- Ties the front of a pool robot's 3.5 mm ABS cover to its frame. The cover must come off for service and may not be pierced here.
- Datum: y outward from the robot's middle, z up from the floor. The feet sit 80 mm left and right of centre.
- Frame: an upright sheet wall with its outer face at y 298, flat up to z 132. It holds a captive M6 nut at z 114.
- Cover: its inner face runs through (y 336.7, z 135), (334.9, 150) and (331.7, 165). Its lower edge is at z 133, and a key must reach the screw from outside, below that edge.
- A turning brush of 46 mm radius rises to a centre at y 370, z 82. Stay clear of it.
- Load: floats lift the cover by about 50 N per foot; allow 100 N.
- Chlorinated water.
- 300 a year.

The cover may not be pierced, so the foot is bonded to it and screwed to the wall. ABS matches the cover, so one adhesive suits both sides and they swell and expand alike.

The bonded face follows the three given points and is 30 mm wide and about 30 mm high. At 100 N the bond sees 100 / 910 = 0.11 MPa in shear.

Below it a 25 mm deep leg stands against the wall, with a 6.6 mm hole at z 114 for the M6 screw. The lift acts about 37 mm out from the wall. That makes 3.7 Nm, which the screw holds with some 200 N over the 18 mm up to the top of the wall's flat.

The leg ends at y 323, so it stays 5 mm clear of the raised brush. A 7 mm radius eases the inner corner where the leg meets the wider head.

The outline is the same through the whole width, so it is milled from 30 mm plate in one setting and drilled in a jig. A mould would not pay at 300 a year.

The part in CadQuery (millimetres):

```python
"""Front foot."""

import cadquery as cq

FOOT_W = 30
FOOT_LEG = 25
FOOT_SOLE = 102
FOOT_SCREW_Z = 114
FOOT_KNEE = 128
FRONT_FOOT = [(336.7, 135), (334.9, 150), (331.7, 165)]
FRAME_END = 298


def corner(x, y):
    """Selects the upright edge at that corner of the outline."""
    return cq.selectors.NearestToPointSelector((x, y, FOOT_W / 2))


def cover_foot(face):
    """Drawn flat: x is the distance from the robot's middle, y its z."""
    leg = FRAME_END + FOOT_LEG
    top = face[-1][1]
    screw_hole = (
        cq.Workplane("YZ", origin=(leg, FOOT_SCREW_Z, FOOT_W / 2))
        .circle(6.6 / 2)
        .extrude(-FOOT_LEG)
    )
    return (
        cq.Workplane("XY")
        .polyline([(FRAME_END, FOOT_SOLE), (leg, FOOT_SOLE), (leg, FOOT_KNEE), *face, (FRAME_END, top)])
        .close()
        .extrude(FOOT_W)
        .edges(corner(leg, FOOT_KNEE))
        .fillet(7)
        .edges(corner(FRAME_END, FOOT_SOLE))
        .chamfer(3)
        .edges(corner(leg, FOOT_SOLE))
        .chamfer(1)
        .edges(corner(FRAME_END, top))
        .chamfer(1)
        .cut(screw_hole)
    )


result = cover_foot(FRONT_FOOT)
```
